Two electric screwdrivers each slide on a pair of upright rods in front of a carriage plate. The rods are held between two bars, one on the plate's top edge and one under its bottom edge. Design the bar; 300 a year.

Datum: the plate's back face and its middle.
- Plate: 10 mm thick. Each edge has M4 threads at 0 and 43 mm either side, and 4 mm dowels standing 6 mm out at 22 either side, all 5 mm ahead of the back face.
- Rods: 8 mm, with an M4 thread in each end, 17 and 43 mm either side, 23 ahead. They are 92 mm long; the bars' inner faces are 85 apart.
- An adjustable M4 stop screw for each driver passes through the upper bar, 30 either side, 28 ahead.
- Four springs push on the upper bar with 29 N each. A driver's torque of 1.2 N m loads its two rods sideways.
- The drivers' bodies begin 39 mm ahead.

The bar must keep four rods parallel, so accuracy matters more than strength. The springs bend it with 4 x 29 N x 13 mm = 1.5 N m at the plate's front edge, which on a 110 x 10 section is under 1 MPa.

Each rod end sits in an 8.02 mm bore, 3.5 deep, which shares out the rods' extra 7 mm of length. The rods are 26 mm apart in each pair, so the torque presses 1.2 / 0.026 = 46 N sideways on each, and these bores take it, not the screws. From the outside, the rod screws' heads are sunk 4.5 mm. In a 10 mm bar that leaves a 2 mm web under each head.

Two blind dowel holes, 4.02 mm, set the bar on the plate, so upper and lower bores line up. The bar is 36 mm deep and clears the drivers by 3 mm.

The hole pattern is symmetrical, so one piece serves top and bottom. It is milled from 6061-T6, and the fitted bores share one set-up.

The part in build123d (millimetres):

```python
"""Float bar."""

from build123d import *

UP, DOWN = Vector(0, 0, 1), Vector(0, 0, -1)
BACK = Vector(0, 1, 0)
RIGHT = Vector(1, 0, 0)
SIDES = (-1, 1)
HANGING = (Align.CENTER, Align.CENTER, Align.MAX)
CLEARANCE = {3: 3.4, 4: 4.5, 5: 5.5, 6: 6.6}
COUNTERBORE = {3: (6.5, 3.5), 4: (8, 4.5), 5: (9, 5.5)}
lead_in = 0.5
dowel_tight = 3.98
dowel_free = 4.02
dowel_pilot_d = 3.8
dowel_pilot_l = 1
dowel_grip = 6
plate = 10
block_h = 24
carriage_back = -block_h - plate
bar_w, bar_d, bar_screw_x = 110, 36, [-43, 0, 43]
bar_dowel_x = [-22, 22]
spindle_x = 30
float_rod_x = 13
float_rod_y = -57
float_seat_d, float_rod_seat = 8.02, 3.5
float_rod_xs = [s * spindle_x + t * float_rod_x for s in SIDES for t in SIDES]
limit_screw_y = -62


def facing(point, out):
    """A place whose z axis points the way `out`."""
    return Plane(origin=point, x_dir=BACK if abs(Vector(out).X) > 0.5 else RIGHT, z_dir=out).location


def drill(points, out, diameter, depth):
    """Plain holes in a face that looks the way `out`."""
    with Locations(*[facing(p, out) for p in points]):
        Cylinder(diameter / 2, depth, align=HANGING, mode=Mode.SUBTRACT)


def counterbore(points, out, size, through, depth=None):
    drill(points, out, CLEARANCE[size], through)
    drill(points, out, COUNTERBORE[size][0], depth or COUNTERBORE[size][1])


def seat(points, out, diameter, depth):
    """Bores with a lead-in."""
    drill(points, out, diameter, depth)
    with Locations(*[facing(p, out) for p in points]):
        Cone(diameter / 2, diameter / 2 + lead_in, lead_in, align=HANGING, mode=Mode.SUBTRACT)


def dowel_holes(points, out, diameter=dowel_tight, depth=dowel_grip):
    """Blind reamed holes, drilled on past the fit; the plate's dowels end 0.5 short of the step, so the bar seats on the plate."""
    seat(points, out, diameter, depth)
    drill(points, out, dowel_pilot_d, depth + dowel_pilot_l)


def block(x, y, z, mode=Mode.ADD):
    """A box between the limits given on each axis."""
    with Locations((min(x), min(y), min(z))):
        Box(abs(x[1] - x[0]), abs(y[1] - y[0]), abs(z[1] - z[0]), align=Align.MIN, mode=mode)


def both(half):
    return [-half, half]


with BuildPart() as part:
    block(both(bar_w / 2), (-bar_d, 0), (0, plate))
    drill([(x, -plate / 2, plate) for x in bar_screw_x], UP, CLEARANCE[4], plate)
    counterbore([(x, float_rod_y - carriage_back, plate) for x in float_rod_xs], UP, 4, plate)
    seat([(x, float_rod_y - carriage_back, 0) for x in float_rod_xs], DOWN, float_seat_d, float_rod_seat)
    dowel_holes([(x, -plate / 2, 0) for x in bar_dowel_x], DOWN, dowel_free, dowel_grip + lead_in)
    drill([(s * spindle_x, limit_screw_y - carriage_back, plate) for s in SIDES], UP, 4, plate)

result = part.part
```
